A steam cleaner's control desk wants a coloured, wipeable face around its instruments. The desk is a steel panel, 464 mm wide, sloping at 29°. Measured from the middle of its lower bend, across and up the slope, it carries a thermostat at (-125, 82) with a 10 mm bush, held by a nut 16 mm across flats under a 54 mm knob. A gauge at (125, 82) has a 52 mm body and a 60 mm rim. Two rockers at (±42, 66) snap into 22 × 30 mm cut-outs, with frames 27 × 36 mm. Four 12 mm lamps with 16 mm rims lie at 126 up, 42 mm apart about the middle. The cabinet's frame, 2.5 mm thick, lies over the panel's sides and top, and leaves it bare for 440 mm across and up to 172. Panel nuts with 14 mm flanges sit at 183 up, behind the panel. Wet, dirty hands touch it daily; 300 are needed a year.

Polyester film, 0.5 mm thick and self-adhesive, wipes clean and can be cut to outline without a mould.

The sheet is 434 × 166 mm. It starts 3 mm up the slope, just past the bend, so it lies wholly on flat metal, and stops 3 mm short of the frame at the top and at either side. Corners of 10 mm radius are harder to peel up than square ones.

The holes follow what has to touch steel. At the thermostat the hole is 22 mm, larger than the nut's 18.5 mm corners, so the nut clamps the panel and not the film. At the rockers the cut-outs are 32 mm high instead of 30, to clear the snap barbs. Gauge and lamps get 52.6 and 12.4 mm. The edge of every hole ends up hidden under a knob, rim or frame.

The model, in CadQuery:

```python
"""Overlay."""

import cadquery as cq

DESK_L, OVERLAY, OVERLAY_T = 172, (434, 166), 0.5
KNOB_AT, GAUGE_AT, ROCKERS, ROCKER_CUT = (-125, 82), (125, 82), [(-42, 66), (42, 66)], (22, 30)
LAMPS, LAMP_D, GAUGE_D, BUSH_D = [(42 * (i - 1.5), 126) for i in range(4)], 12, 52, 10


def desk_holes(bush=BUSH_D + 0.4, barbs=0):
    return (
        cq.Workplane("XY")
        .pushPoints([KNOB_AT]).circle(bush / 2)
        .pushPoints([GAUGE_AT]).circle((GAUGE_D + 0.6) / 2)
        .pushPoints(LAMPS).circle((LAMP_D + 0.4) / 2)
        .pushPoints(ROCKERS).rect(ROCKER_CUT[0], ROCKER_CUT[1] + barbs)
        .extrude(5, both=True)
    )


overlay = (
    cq.Workplane("XY")
    .center(0, DESK_L / 2)
    .rect(*OVERLAY)
    .extrude(OVERLAY_T)
    .edges("|Z")
    .fillet(10)
    .cut(desk_holes(2 * BUSH_D + 2, 2))  # clears the thermostat's nut and the rockers' barbs
)

result = overlay
```
